This shell gives a robot waitress her upper arm. A vertical steel bar, 25 mm square, runs through it and carries all the load. Heights are from the elbow's centre, on the bar's axis.

Below, the elbow's shell has a 72.6 mm hole, and its crest is 52 mm up; the hole's edge falls to 37 mm at the sides. Above, the sleeve's shell has a 74.6 mm hole with its lowest edge 223 mm up; at the arm's outer side the edge rises to 251 mm. The arm closes the gap between them and is fixed in both. Inside the elbow a steel plate stands up to 23 mm; inside the sleeve a steel block begins at 274 mm. The arm goes on from below, over the bar, before the elbow does.

It should look like an arm, not a pipe, and must not rattle or turn. Wet wiping; 300 a year.

An arm that swells in the middle and is nearly closed at both ends can't be drawn off a core, so I mould it rotationally in PA6, 3 mm thick, and paint it. It grows from 74 mm at the elbow to about 88 mm, and narrows again to 76 mm.

Moulded ends vary, so both are routed true to a shoulder 0.8 mm deep and left bare where they are glued. The lower spigot is 72.4 mm in diameter and 28 mm long, the upper one 74.4 mm and 43 mm long. Each has 0.1 mm of glue gap. They end 1 mm above the elbow's steel plate and 9 mm below the shoulder block. The shoulders are level but the edges of the two holes aren't, so up to 15 mm of the lower cut and 29 mm of the upper one stay in sight, with their 0.8 mm step. Only what lies inside each hole's edge is masked; the rest of the cut is painted with the arm.

Both end walls stay, with a 27 mm square hole in each. The holes are set off centre by 0.9 mm, so the shell lies against the bar's outer face and is bonded there. That stops it from turning and rattling.

The model, in build123d:

```python
"""Upper arm. Here z is the height above the floor, and the elbow's centre is at z = 880; x points outward from the body. The core is the steel bar."""

from build123d import *

WALL = 3
GLUE_GAP, SPIGOT_CUT = 0.1, 0.8  # a shell that enters another is cut true to a shoulder, so deep, and left bare where it is glued
SHOULDER_Z = 1169
UPPER_ARM = [(0, 904, 0), (37, 904, 6), (37, 939, 60), (49, 1020, 480), (38, 1097, 40), (38, 1145, 6), (0, 1145, 0)]
ELBOW_Z = 880
ELBOW_R = 52
TUBE_R = 4
CORE = 25


def outline(corners, inset=0):
    """The half section of a turned body with rounded corners, or of the room inside its wall."""
    (_, z0, _), (r1, z1, _), *_, (r2, z2, _), (_, z3, _) = corners
    past = 4 * WALL
    with BuildSketch() as section:
        Polygon((-past, z0 - (z1 - z0) * past / r1), *[c[:2] for c in corners[1:-1]], (-past, z3 - (z2 - z3) * past / r2), align=None)
        for r, z, radius in corners:
            if radius:
                fillet(section.vertices().sort_by_distance((r, z, 0))[0], radius)
        if inset:
            offset(amount=-inset)
        split(bisect_by=Plane.YZ)
    return Plane.XZ * section.sketch


def stepped(*corners):
    """The half section of a turned piece, from (diameter, z) pairs."""
    with BuildSketch(Plane.XZ) as section:
        Polygon(*[(d / 2, z) for d, z in corners], align=None)
    return section.sketch


ARM_SPIGOTS = [(2 * (UPPER_ARM[-2][0] - SPIGOT_CUT), 1102, UPPER_ARM[-1][1]), (2 * (UPPER_ARM[1][0] - SPIGOT_CUT), ELBOW_Z + ELBOW_R, UPPER_ARM[0][1])]
CORE_HOLE = CORE + 2
CORE_HOLE_X = GLUE_GAP + (CORE - CORE_HOLE) / 2  # the arm is bonded to the core's outer face


def spigot_cuts(spigots):
    return [stepped((d, shoulder), (d + 2 * WALL, shoulder), (d + 2 * WALL, end), (d, end)).face() for d, shoulder, end in spigots]


with BuildPart() as arm:
    revolve(outline(UPPER_ARM), Axis.Z)
    revolve(outline(UPPER_ARM, WALL), Axis.Z, mode=Mode.SUBTRACT)
    revolve(spigot_cuts(ARM_SPIGOTS), Axis.Z, mode=Mode.SUBTRACT)
    with BuildSketch():
        with Locations((CORE_HOLE_X, 0)):
            RectangleRounded(CORE_HOLE, CORE_HOLE, TUBE_R)
    extrude(amount=SHOULDER_Z, mode=Mode.SUBTRACT)

result = arm.part
```
